To free a tool, oil at 60 to 80 bar drives this piston forward against a spindle's drawbar nut, which resists with 3.0 kN; in running it must stand 4.5 mm clear of the nut. Behind the nut's clamped rear face, a plate guides and seals a 20 mm bore from 8 to 14 mm and stops the piston at 42 mm, the cylinder is 42 mm across up to 56.1 mm, where a 48 mm oil groove begins that runs to its end wall at 59.1 mm, and a 20 mm bore, sealed at 62 mm, ends in a drain gallery from 71 to 75 mm; release takes 3.6 mm of forward travel. A 32 mm spring of 25 mm bore and 6 bar air push it back, a rotating union stem 11.6 mm across reaches 7 mm back from the nut, a fixed 12 mm tube follows on the axis, and the union's coolant leakage must drain to the rear; 300 pistons a year.

Oil acts on the ring between the 42 mm head and the 20 mm rod, 1,071 mm². At 60 bar that gives 6.4 kN, about twice what the nut resists with.

The piston is hollow, because the union and its tube lie on the axis. A 14 mm bore leaves 1 mm round the tube for leakage to run back, and 3 mm of rod wall, 159 mm². Even 8.6 kN, the whole force at 80 bar, stresses it to only 54 MPa. At the front a 2 mm lip narrows the bore to 12.2 mm round the stem and turns the leakage back.

The rod continues behind the head, so both ends are guided and sealed through the whole 8.1 mm of travel. The head is 8 mm thick, with one O-ring groove. A 26 mm boss, 1 mm high, holds its rear face off the end wall, so that oil can get behind it.

The rods slide in seals and the front strikes the nut, so the piston is turned from 16MnCr5, case-hardened and ground.

The model, in OpenSCAD:

```openscad
// Piston.

$fn = 96;

EDGE = 0.4;  // chamfer on turned edges
END_EDGE = 0.8;
BUFFER_EDGE = 0.2;
RUN = 0.04;

RING_L = 10;
COVER_L = 10;
FRONT_SEAT_L = 15;
HOUSING_L = 257;
REAR_SEAT_L = 18;
SENSOR_L = 80;
PLATE_L = 18;
X_COVER = RING_L;
X_FRONT_SEAT = X_COVER + COVER_L;
X_HOUSING = X_FRONT_SEAT + FRONT_SEAT_L;
X_REAR_SEAT = X_HOUSING + HOUSING_L;
X_SENSOR = X_REAR_SEAT + REAR_SEAT_L;
X_PLATE = X_SENSOR + SENSOR_L;
X_CYLINDER = X_PLATE + PLATE_L;
SPIGOT_L = 6;
SEAL_W = 2.65;  // groove for a cord of 2
SEAL_DEEP = 1.6;

STOP_GAP = 0.1;
RELEASE = 3.5 + STOP_GAP;
X_BAR_NUT = 302;
BAR_NUT_L = 70;
ROD_D = 20;
CYLINDER_D = 42;
PISTON_L = 69;
PISTON_HEAD_L = 8;
BUFFER_D = 26;
BUFFER_L = 1;
PISTON_BORE = 14;
PISTON_LIP_D = 12.2;  // the lip turns the union's leakage back, to the gallery behind the piston
PISTON_LIP_L = 2;
X_PISTON = X_BAR_NUT + BAR_NUT_L;
PISTON_HEAD = X_CYLINDER + SPIGOT_L + RELEASE - X_PISTON;

module shaft_seal(z, d) {
    translate([d / 2 - SEAL_DEEP, z - SEAL_W / 2])
        square([2 * SEAL_DEEP, SEAL_W]);
}

module half_section() {
    rod_r = (ROD_D - RUN) / 2;
    head_r = (CYLINDER_D - RUN) / 2;
    buffer_r = BUFFER_D / 2;
    head_top = PISTON_HEAD + PISTON_HEAD_L;
    buffer_top = head_top + BUFFER_L;

    difference() {
        polygon([
            // outside
            [rod_r - END_EDGE, 0],
            [rod_r, END_EDGE],
            [rod_r, PISTON_HEAD],
            [head_r - EDGE, PISTON_HEAD],
            [head_r, PISTON_HEAD + EDGE],
            [head_r, head_top - EDGE],
            [head_r - EDGE, head_top],
            [buffer_r, head_top],
            [buffer_r, buffer_top - BUFFER_EDGE],
            [buffer_r - BUFFER_EDGE, buffer_top],
            [rod_r, buffer_top],
            [rod_r, PISTON_L - END_EDGE],
            [rod_r - END_EDGE, PISTON_L],
            // bore
            [PISTON_BORE / 2, PISTON_L],
            [PISTON_BORE / 2, PISTON_LIP_L],
            [PISTON_LIP_D / 2, PISTON_LIP_L],
            [PISTON_LIP_D / 2, 0],
        ]);
        shaft_seal(PISTON_HEAD + PISTON_HEAD_L / 2, CYLINDER_D);
    }
}

rotate_extrude()
    half_section();
```
